Two round access holes in the end of a plastic stand must be closed after assembly, by hand and for good. The caps keep spilled gel and dirt off the guide screws behind.

Sizes are from the floor of the shallow recess round each hole:
- the recess is 15.1 mm in diameter, 0.1 mm deep at its top and 0.35 mm at its bottom, as the end face leans;
- the hole is 12.4 mm in diameter through a wall 2.3 mm thick at mid-height, 2.4 mm at the hole's top and 2.2 mm at its bottom, as the inner face leans too, with open room behind;
- a screw head 7 mm in diameter moves along the hole's axis and comes within 1.2 mm of the recess floor.

The cap carries no load beyond its own grip and must not rattle. The stand is rinsed with water and mild detergent. 10,000 caps a year.

A short snap fit in a 2.3 mm wall bends its fingers sharply, and that decides the material. The 0.35 mm bead must spring in over about 2.6 mm of length with fingers 0.75 mm thick: 3 x 0.75 x 0.35 / (2 x 2.6²) = 5.8% strain. Polypropylene stands that once; a stiffer plastic such as ABS could crack.

The cap is injection moulded, with a flange 14.5 mm in diameter and 1.2 mm thick in the recess. Six slots divide the 12.35 mm spigot into fingers. The bead's sloping back draws the flange down. It starts 2.2 mm behind the flange, which holds the flange down with the wall 0.1 mm thinner or thicker. If it started at 2.3 mm, the wall's own thickness at mid-height, it would bear only near the hole's top, and a wall 0.1 mm thinner would leave the cap loose.

The spigot is hollow, 10.8 mm inside, so the moving screw head can enter it.

The part in CadQuery (millimetres):

```python
"""Cap."""

import math

import cadquery as cq

DRAFT = 1
CAP_D = 14.5
CAP_T = 1.2
CAP_SPIGOT = 12.35
BEAD = 0.35
CAP_GRIP = 2.2  # 0.1 less than the wall at mid-height, so that a thinner wall is gripped too

r, tip = CAP_SPIGOT / 2, -CAP_GRIP - 2

# The bead's sloping back draws the flange down behind the port's edge
cap = (
    cq.Workplane("XZ")
    .moveTo(0, 0)
    .lineTo(r - 0.75, 0)
    .lineTo(r - 0.7, tip)
    .lineTo(r - 0.1, tip)
    .lineTo(r + BEAD, -CAP_GRIP - 0.7)
    .lineTo(r + BEAD, -CAP_GRIP - 0.4)
    .lineTo(r, -CAP_GRIP)
    .lineTo(r, 0)
    .lineTo(CAP_D / 2, 0)
    .lineTo(CAP_D / 2, CAP_T - 0.4)
    .radiusArc((CAP_D / 2 - 0.4, CAP_T), -0.4)
    .lineTo(0, CAP_T)
    .close()
    .revolve(360, (0, 0, 0), (0, 1, 0))
)

# Six snap fingers
flare = -tip * math.tan(math.radians(DRAFT))
slot = (
    cq.Workplane("YZ", origin=(r - 1.5, 0, 0))
    .polyline([(-1.25, 0), (1.25, 0), (1.25 + flare, tip), (-1.25 - flare, tip)])
    .close()
    .extrude(3)
)
for i in range(6):
    cap = cap.cut(slot.rotate((0, 0, 0), (0, 0, 1), i * 60))

result = cap
```
